Design the link from a palletizing robot's shoulder J2 to its parallel elbow J3, 870 mm along z; 400 a year, peak torque 12.6 kN m. With y along J2, it bolts to two reducer carriers: J2's, 230 mm across at y = -180, has M12 at ±7° and ±21° on 192 mm and ±9.8° on 148; J3's, 176 mm at y = -170, has M10 at ±8° and ±24° on 146 and ±11.2° on 108, each pattern thrice round from the line of centres, and their cases (244 and 196 mm) end at -172 and -163. On overrun, paired 22 mm buffers about y = -153 strike at x = ±149, z = 116, square to faces that lean in 3° toward J3, 40 mm elbow horns 162 mm from J3 at ±37° strike 54 x 22 x 30 mm buffers carried here at y = -101, each yielding from 90 kN, and harness plates need M8 pairs 104 mm apart at z = 268 and 545, on faces at y = -250 and -262. 8 mm pins set the zeros of J2 and J3 at x = 21, z = 194 and at x = 0, z = 720, and the carriers take grease at x = 0, z = -45 and 908.

The link takes steady bending and, now and then, a blow of 90 kN or more on a lug. Ductile iron gives before it cracks, and a sand casting brings the lugs along for nothing. A pattern pays at 400 a year.

The body is a hollow box with 14 mm walls, about 204 mm deep and 121 mm thick at the waist. With its rounded corners its section modulus is about 370 cm³, so 12.6 kN m gives 34 MPa. The core is held and cleared through two 72 mm openings in the inner face, near the neutral axis. The room also breaks out into the outer pocket for J3's screws, through a slot about 120 mm wide.

Two heels, 44 mm wide, meet the shoulder's paired buffers. A solid post carries the elbow's buffers on two milled faces. Round each carrier the casting is cut back to leave 2.5 mm beside the reducer's case. The carriers sit in pilots 5 and 3 mm deep, and both are milled in one clamping so that the axes come out parallel. The harness plates get raised pads with iron behind their threads.

The part in build123d (millimetres):

```python
"""Lower arm."""

import math
from bisect import bisect
from functools import cache
from itertools import accumulate
from typing import NamedTuple
from build123d import *

class Holes(NamedTuple):
    """Like holes in the face that looks along way and lies at that coordinate; points are the other two coordinates."""

    way: str
    at: float
    points: list
    d: float
    depth: float
    kind: str = "drill"  # drill, tap, ream, mill (a flat recess), seat (a finished bore with a lead-in), groove (in a seat) or port (of a cylinder)
    sink: tuple = (0, 0)  # counterbore: diameter, depth
    fine: float = 0  # pitch of a fine thread
    ramp: bool = False  # an O-ring enters this seat

    @property
    def pitch(self):
        return self.fine or PITCH[self.d]


class Flat(NamedTuple):
    """A faced pad of a casting, between two limits of each of the other two coordinates."""

    way: str
    at: float
    u: tuple
    v: tuple


class Pocket(NamedTuple):
    """A milled pocket, slot or step in the face that looks along way and lies at that coordinate."""

    way: str
    at: float
    u: tuple
    v: tuple
    depth: float
    cutter: float

    @property
    def outline(self):
        return oblong(self.u, self.v, self.cutter / 2 + 0.5)


class Reducer(NamedTuple):
    """Each as (diameter, z of its end); z = 0 is the case's mounting face, +z the output side."""

    flange: tuple
    spigot: tuple
    nose: tuple
    carrier: tuple


def polar(r, angle, centre=(0, 0)):
    return centre[0] + r * math.cos(math.radians(angle)), centre[1] + r * math.sin(math.radians(angle))


def circle(d, count, start=0, centre=(0, 0)):
    return [polar(d / 2, start + 360 * k / count, centre) for k in range(count)]


def grid(us, vs):
    return [(u, v) for u in us for v in vs]


def both(half, centre=0):
    return centre - half, centre + half


def slanted(angle, ahead, aside, centre=(0, 0)):
    """The point that lies ahead along a line at that angle, and aside to its left."""
    return polar(aside, angle + 90, polar(ahead, angle, centre))


def oblong(u, v, r=0):
    return [(u[0], v[0], r), (u[1], v[0], r), (u[1], v[1], r), (u[0], v[1], r)]


def mirrored(half):
    """An outline from its half, mirrored in the second coordinate."""
    return half + [(p[0], -p[1], *p[2:]) for p in half[::-1]]


PITCH = {3: 0.5, 4: 0.7, 5: 0.8, 6: 1, 8: 1.25, 10: 1.5, 12: 1.75, 20: 2.5}
CLEAR = {3: 3.4, 4: 4.5, 5: 5.5, 6: 6.6, 8: 9, 10: 11, 12: 13.5}  # ISO 273, medium
STOCK = 3  # on machined faces of castings
DRAFT = 1.2
LEAD = 0.5  # lead-in chamfers
RAMP = (1.2, 3.3)  # the 20 degree lead-in for an O-ring: width, depth
POINT = 140  # drill point
RUN_OUT = 3  # pitches of drilled hole under a thread
PLUG_THREAD = dict(d=10, kind="tap", fine=1)  # grease ports, M10 x 1
ARM_LENGTH = 870
OVERRUN = 3
BUFFER = (54, 22, 30)
BUFFER_TAP = Holes("+Z", 0, [(0, 0)], 5, 9, "tap")
ZERO_PIN = 8
J2_REDUCER = Reducer((325, 35), (270, -25), (244, 97), (230, 105))
J3_REDUCER = Reducer((258, 27), (200, -20), (196, 78), (176, 85))
PILOT = 3  # how deep J3's carrier sits in the arm


def bolt_groups(outer, inner, step, start, centre=(0, 0)):
    """A carrier's three groups of six screws."""
    group = [(outer, k * step) for k in (-1.5, -0.5, 0.5, 1.5)] + [(inner, k * step) for k in (-0.7, 0.7)]
    return [polar(d / 2, start + third + a, centre) for third in (0, 120, 240) for d, a in group]


CHEEK = (-75, 20)
J2_ZERO_AT = (21, 194)  # from J2
HEEL, HEEL_REACH, HEEL_Y = 155, 108, -153  # where a heel of the lower arm meets its buffers: from J2 square to the heel's face, along that face, across
ARM_PARTING, ARM_WALL = -175, 14
ARM_ROWS = [(z, -half, half, outer, inner, n, ARM_PARTING) for z, half, outer, inner, n in (
    (10, 131, -244, -131, 6), (100, 125, -246, -130, 6), (210, 110, -246, -126, 5), (340, 102, -245, -124, 5),
    (560, 103, -245, -124, 5), (720, 111, -245, -128, 5), (790, 112, -236, -131, 5), (866, 110, -198, -131, 5))]
ARM_ROOM_SPAN = (138, 757)
SHOULDER_HUB = [(0, -128), (136, -128, 4), (138, ARM_PARTING), (134, -250, 9), (0, -250)]
ELBOW_HUB = [(0, -128), (113, -128, 3), (115, ARM_PARTING), (112, -184, 6), (92, -200, 10), (0, -200)]
SHOULDER_FLOOR, ELBOW_FLOOR = -214, -199
SHOULDER_POCKET = [(0, SHOULDER_FLOOR), (114, SHOULDER_FLOOR, 6), (121, -260), (0, -260)]
ELBOW_POCKET = [(-84, 745, 60), (84, 745, 60), (88, 957, 86), (-88, 957, 86)]
SHOULDER_SEAT = CHEEK[0] - J2_REDUCER.carrier[1]
ELBOW_CHEEK = (-85, -25)
ELBOW_SEAT = ELBOW_CHEEK[0] - J3_REDUCER.carrier[1]
CORE_HOLES, CORE_HOLE = (330, 600), 72
STOP_FACE = Flat("-X", -146, (ARM_PARTING - 1, ARM_PARTING + 27), (205, 310))
STOP_LUGS = [[(-90, 170), (STOP_FACE.at - STOCK, 215, 8), (STOP_FACE.at - STOCK, 305, 8), (-90, 305)], [(-90, 575), (-136, 595, 8), (-134, 635, 8), (-90, 690)], [(90, 735), (124, 750, 5), (124, 785, 5), (90, 800)]]
HEELS = [[(side * x, z, r) for x, z, r in ((120, -45, 0), (*slanted(OVERRUN, HEEL, 30), 60), (*slanted(OVERRUN, HEEL, HEEL_REACH + 38), 8), (95, 200, 0))] for side in (-1, 1)]
RIM_BOSSES, RIM_BOSS_TOP = [polar(129, a) for a in (-5, -60, -120, -175)], -254
SCALLOPS, SCALLOP_FLOOR = [polar(106, a, (0, ARM_LENGTH)) for a in both(28, 90)], -184
POCKET_RECESS = oblong(both(34), (748, 774), 12)
HORN = 40
HORN_RADIUS = 162
HORN_STOP = 37
ELBOW_BUFFER_Y = -101
POST_WIDTH, POST_Y, POST_FACE, POST_BACK = 58, (-142, -89), HORN / 2 + BUFFER[2], 204  # the buffers stand on either side of a post on the arm's inner face
POST_SIDE = [slanted(HORN_STOP, u, STOCK - POST_FACE) for u in both(POST_WIDTH / 2, HORN_RADIUS)] + [(POST_BACK, 48)]  # below J3, aside
POST_CUTS = [Flat("+Z", 0, both(POST_WIDTH / 2 + 3), both(BUFFER[1] / 2 + 2)), BUFFER_TAP]
J3_ZERO_AT = (0, -150)  # from J3
ARM_ZERO_HOLES = Holes("+Y", POST_Y[1], [J2_ZERO_AT, (0, ARM_LENGTH + J3_ZERO_AT[1])], ZERO_PIN, 14, "ream")


def elbow_buffer(side):
    """On the post, for the upper (-1) or the lower end (1) of J3."""
    return Pos(0, ELBOW_BUFFER_Y, ARM_LENGTH) * Rot(0, -side * HORN_STOP, 0) * Pos(-side * POST_FACE, 0, -HORN_RADIUS) * Rot(0, side * 90, 0)


ARM_PADS, ARM_PAD, ARM_PAD_SCREWS = [(268, -250), (545, -262)], (150, 36), grid([0], both(52))  # each pad: height on the arm, face
SHOULDER_HOLES = Holes("-Y", SHOULDER_FLOOR, bolt_groups(192, 148, 14, 90), CLEAR[12], 38, sink=(20, 13))
ELBOW_HOLES = Holes("-Y", ELBOW_FLOOR, bolt_groups(146, 108, 16, 270, (0, ARM_LENGTH)), CLEAR[10], 33, sink=(17.5, 11))
ARM_PAD_TAPS = [Holes("-Y", y, [(v, z) for _, v in ARM_PAD_SCREWS], 8, 15, "tap") for z, y in ARM_PADS]
ARM_GREASE = Holes("-Y", ELBOW_FLOOR, [(0, ARM_LENGTH + 38)], depth=12, sink=(16, 1), **PLUG_THREAD)  # feeds through the carrier
J2_INLET = ARM_GREASE._replace(at=SHOULDER_FLOOR, points=[(0, -45)])
ARM_PAD_FACES = [Flat("-Y", y, both(ARM_PAD[0] / 2 + 1), both(ARM_PAD[1] / 2 + 1, z)) for z, y in ARM_PADS]
ARM_SEATS = [Holes("+Y", ARM_PARTING, [(0, 0)], J2_REDUCER.carrier[0], ARM_PARTING - SHOULDER_SEAT, "seat"), Holes("+Y", ELBOW_SEAT + PILOT, [(0, ARM_LENGTH)], J3_REDUCER.carrier[0], PILOT, "seat")]
ARM_CUTS = [
    *ARM_SEATS, *ARM_PAD_FACES, STOP_FACE, SHOULDER_HOLES, ELBOW_HOLES, *ARM_PAD_TAPS,
    ARM_GREASE, Holes("-Y", ELBOW_FLOOR, ARM_GREASE.points, 9, ELBOW_HOLES.depth), J2_INLET, Holes("-Y", SHOULDER_FLOOR, J2_INLET.points, 9, SHOULDER_HOLES.depth),
    Holes("-Y", ELBOW_FLOOR, [(0, ARM_LENGTH + 70)], 24, 3, "mill"), Holes("-Y", ARM_PARTING, [(-130, 260)], 13.5, 28), ARM_ZERO_HOLES,
    Holes("-Y", RIM_BOSS_TOP, RIM_BOSSES, 6, 12, "tap"), Holes("-Y", SCALLOP_FLOOR, SCALLOPS, 5, 7, "tap"),
    Holes("-Y", SHOULDER_FLOOR, circle(168, 3, 90), 8, 12), Holes("-Y", ELBOW_FLOOR, circle(168, 3, 270, (0, ARM_LENGTH)), 8, 12),
]


def vector(way):
    return Vector(*[float(way[0] + "1") * (axis == way[1]) for axis in "XYZ"])


def point(axis, at, uv=(0, 0)):
    return Vector(*{"X": (at, *uv), "Y": (uv[0], at, uv[1]), "Z": (*uv, at)}[axis])


def across(axis, at=0):
    """The sketch plane across an axis; its own x and y are the other two coordinates."""
    return {"X": Plane.YZ.offset(at), "Y": Plane.XZ.offset(-at), "Z": Plane.XY.offset(at)}[axis]


def facing(way, at, uv=(0, 0)):
    """A place on a face, with z along way."""
    return Plane(origin=point(way[1], at, uv), x_dir=(0, 0, 1) if way[1] == "X" else (1, 0, 0), z_dir=vector(way)).location


def corners(outline):
    """For each corner (u, v, radius): where its rounding starts and ends, and the radius, positive in a left turn."""
    out = []
    for before, here, after in zip(outline[-1:] + outline[:-1], outline, outline[1:] + outline[:1]):
        at, radius = Vector(here[:2]), here[2] if len(here) > 2 else 0
        come, go = (at - Vector(before[:2])).normalized(), (Vector(after[:2]) - at).normalized()
        swing = math.atan2(come.cross(go).Z, come.dot(go))
        back = radius * math.tan(abs(swing) / 2)
        out.append((at - come * back, at + go * back, math.copysign(radius, swing)))
    return out


def figure(outline):
    turns = corners(outline)
    with BuildSketch() as sketch:
        with BuildLine():
            for (start, end, radius), (following, _, _) in zip(turns, turns[1:] + turns[:1]):
                if radius:
                    RadiusArc(start, end, -radius)
                Line(end, following)
        make_face()
    return sketch.sketch.face()


def slab(axis, span, outline, edge=0, draft=0, mode=Mode.ADD):
    """Extrudes an outline from one coordinate to another; edge rounds the far end."""
    way = ("+" if span[1] > span[0] else "-") + axis
    with BuildPart() as solid:
        extrude(across(axis, span[0]) * figure(outline), abs(span[1] - span[0]), dir=vector(way))
        if draft:
            walls = [f for f in solid.faces() if abs(f.normal_at().dot(vector(way))) < 0.5]
            add(solid.part.solid().draft(walls, Plane(facing(way, span[0])), draft), mode=Mode.REPLACE)
        if edge:
            fillet(solid.faces().sort_by(Axis((0, 0, 0), vector(way)))[-1].edges(), edge)
    add(solid.part, mode=mode)


def spin(profile, axis="Z", centre=(0, 0), mode=Mode.ADD):
    """Revolves a profile of (radius, coordinate along the axis, corner radius)."""
    with BuildPart() as solid:
        revolve(Plane.XZ * figure(profile), Axis.Z)
    add(facing("+" + axis, 0, centre) * solid.part, mode=mode)


def tip(d):
    return d / 2 / math.tan(math.radians(POINT / 2))


def pilot_drill(holes):
    """Diameter and full depth of the drill that goes first."""
    if holes.kind == "tap":
        return round(holes.d - holes.pitch + 0.01, 1), holes.depth + RUN_OUT * holes.pitch
    return (holes.d - 0.2, holes.depth + 2) if holes.kind == "ream" else (holes.d, holes.depth)


def hole_profile(holes):
    r, (sink, sunk) = holes.d / 2, holes.sink
    if holes.kind in ("mill", "seat", "groove", "port"):
        wide, deep = RAMP if holes.ramp else (LEAD, LEAD)
        mouth = [(r + wide, 0), (r, -deep)] if holes.kind == "seat" else [(r, 0)]
        return [(0, 0), *mouth, (r, -holes.depth), (0, -holes.depth)]
    drill, deep = pilot_drill(holes)
    mouth = [(sink / 2, STOCK), (sink / 2, -sunk), (r, -sunk)] if sink else [(r, STOCK)]
    step = [(r, -holes.depth), (drill / 2, -holes.depth)] if drill < holes.d else []
    return [(0, STOCK), *mouth, *step, (drill / 2, -deep), (0, -deep - tip(drill))]


def machine(*cuts):
    """Takes faces, seats and holes out of the part that is being built."""
    for cut in cuts:
        if isinstance(cut, Flat):
            slab(cut.way[1], (cut.at, cut.at + float(cut.way[0] + "1") * (STOCK + 1)), oblong(cut.u, cut.v), mode=Mode.SUBTRACT)
            continue
        if isinstance(cut, Pocket):
            slab(cut.way[1], (cut.at, cut.at - float(cut.way[0] + "1") * cut.depth), cut.outline, mode=Mode.SUBTRACT)
            continue
        with BuildPart() as tool:
            spin(hole_profile(cut))
        with Locations(*[facing(cut.way, cut.at, p) for p in cut.points]):
            add(tool.part, mode=Mode.SUBTRACT)


def casting(outside, core, cuts):
    with BuildPart() as part:
        add(outside)
        add(core, mode=Mode.SUBTRACT)
        machine(*cuts)
    return part.part


def section(x, y0, y1, z0, z1, n, mid):
    """A full, drafted oval across X: y0 to y1 wide at the parting mid, z0 to z1 high; n is 2 for an ellipse, 6 for nearly square."""
    y, half, edges = (y0 + y1) / 2, (y1 - y0) / 2, []
    for high in (z1 - mid, z0 - mid):
        lean = math.tan(math.radians(DRAFT)) * abs(high)
        turns = [k * math.pi / 400 for k in range(401)]
        rise = [abs(math.sin(t)) ** (2 / n) if 0 < k < 400 else 0 for k, t in enumerate(turns)]
        fine = [Vector(x, y + (half - lean * r) * math.copysign(abs(math.cos(t)) ** (2 / n), math.cos(t)), mid + high * r) for t, r in zip(turns, rise)]
        run = [0, *accumulate((b - a).length for a, b in zip(fine, fine[1:]))]
        spots = [(bisect(run, s := run[-1] * k / 20) - 1, s) for k in range(1, 20)]
        points = [fine[0], *(fine[i] + (fine[i + 1] - fine[i]) * ((s - run[i]) / (run[i + 1] - run[i])) for i, s in spots), fine[-1]]
        ways = [Vector(0, -lean, way * high).normalized() * (run[-1] / 20) for way in (1, -1)]
        edges.append(Edge.make_spline(points, ways, parameters=list(range(21)), scale=False))
    return Wire(edges)


def row_at(rows, x):
    """The row at x, on curves that pass through the given rows and never overshoot them."""
    rates = [[(v - u) / (b[0] - a[0]) for u, v in zip(a, b)] for a, b in zip(rows, rows[1:])]
    slopes = [rates[0], *([2 * p * q / (p + q) if p * q > 0 else 0 for p, q in zip(a, b)] for a, b in zip(rates, rates[1:])), rates[-1]]
    k = min(bisect([r[0] for r in rows], x), len(rows) - 1) - 1
    h = rows[k + 1][0] - rows[k][0]
    t = (x - rows[k][0]) / h
    return [(1 + 2 * t) * (1 - t) ** 2 * a + t * (1 - t) ** 2 * h * p + t * t * (3 - 2 * t) * b + t * t * (t - 1) * h * q for a, b, p, q in zip(rows[k], rows[k + 1], slopes[k], slopes[k + 1])]


def flow(rows, plane=Plane.XY, wall=0, span=None, count=20):
    """Lofts a link through its rows; with wall, the room inside it."""
    start, end = span or (rows[0][0], rows[-1][0])
    even = [row_at(rows, start + (end - start) * k / count) for k in range(count + 1)]
    add(Solid.make_loft([plane * section(x, y0 + wall, y1 - wall, z0 + wall, z1 - wall, n, mid) for x, y0, y1, z0, z1, n, mid in even]))


@cache
def lower_arm_outside():
    with BuildPart() as part:
        flow(ARM_ROWS, Plane.ZX)
        spin(SHOULDER_HUB, "Y")
        spin(ELBOW_HUB, "Y", (0, ARM_LENGTH))
        for at in RIM_BOSSES:
            spin([(0, ARM_PARTING), (13, ARM_PARTING), (10, RIM_BOSS_TOP, 3), (0, RIM_BOSS_TOP)], "Y", at)
        for lug in STOP_LUGS:
            slab("Y", (ARM_PARTING, ARM_PARTING + 26), lug, 3, DRAFT)
        for heel in HEELS:
            slab("Y", both(BUFFER[1], HEEL_Y), heel, 3, DRAFT)
        slab("Y", POST_Y, [(aside, ARM_LENGTH - below, 3) for below, aside in mirrored(POST_SIDE)], draft=DRAFT)
        spin([(0, POST_Y[0]), (15, POST_Y[0]), (12, POST_Y[1], 3), (0, POST_Y[1])], "Y", J2_ZERO_AT)
        for at in SCALLOPS:
            spin([(0, SCALLOP_FLOOR), (15, SCALLOP_FLOOR, 3), (18, ELBOW_FLOOR - 5), (0, ELBOW_FLOOR - 5)], "Y", at, Mode.SUBTRACT)
        for z, y in ARM_PADS:
            slab("Y", (-234, y - STOCK), oblong(both(ARM_PAD[0] / 2), both(ARM_PAD[1] / 2, z), 10), draft=DRAFT)
        spin(SHOULDER_POCKET, "Y", mode=Mode.SUBTRACT)
        slab("Y", (ELBOW_FLOOR, -260), ELBOW_POCKET, draft=-8, mode=Mode.SUBTRACT)
        slab("Y", (ELBOW_FLOOR + 8, ELBOW_FLOOR), POCKET_RECESS, draft=-8, mode=Mode.SUBTRACT)
        for reducer, seat in zip((J2_REDUCER, J3_REDUCER), ARM_SEATS):  # skirts round the reducers
            r = reducer.nose[0] / 2 + 2.5
            spin([(0, seat.at), (r, seat.at, 3), (r + 1.5, -120), (0, -120)], "Y", seat.points[0], Mode.SUBTRACT)
    return part.part


@cache
def lower_arm_core():
    with BuildPart() as part:
        flow(ARM_ROWS, Plane.ZX, ARM_WALL, ARM_ROOM_SPAN)
        for z in CORE_HOLES:
            spin([(0, -160), (CORE_HOLE / 2 + 1, -160), (CORE_HOLE / 2 - 1, -90), (0, -90)], "Y", (0, z))
        for taps in ARM_PAD_TAPS:  # bosses behind the pads' threads
            for at in taps.points:
                spin([(0, taps.at), (14, taps.at), (10, taps.at + taps.depth + 9, 4), (0, taps.at + taps.depth + 9)], "Y", at, Mode.SUBTRACT)
    return part.part


with BuildPart() as part:
    add(casting(lower_arm_outside(), lower_arm_core(), ARM_CUTS))
    with Locations(elbow_buffer(-1), elbow_buffer(1)):
        machine(*POST_CUTS)

result = part.part
```
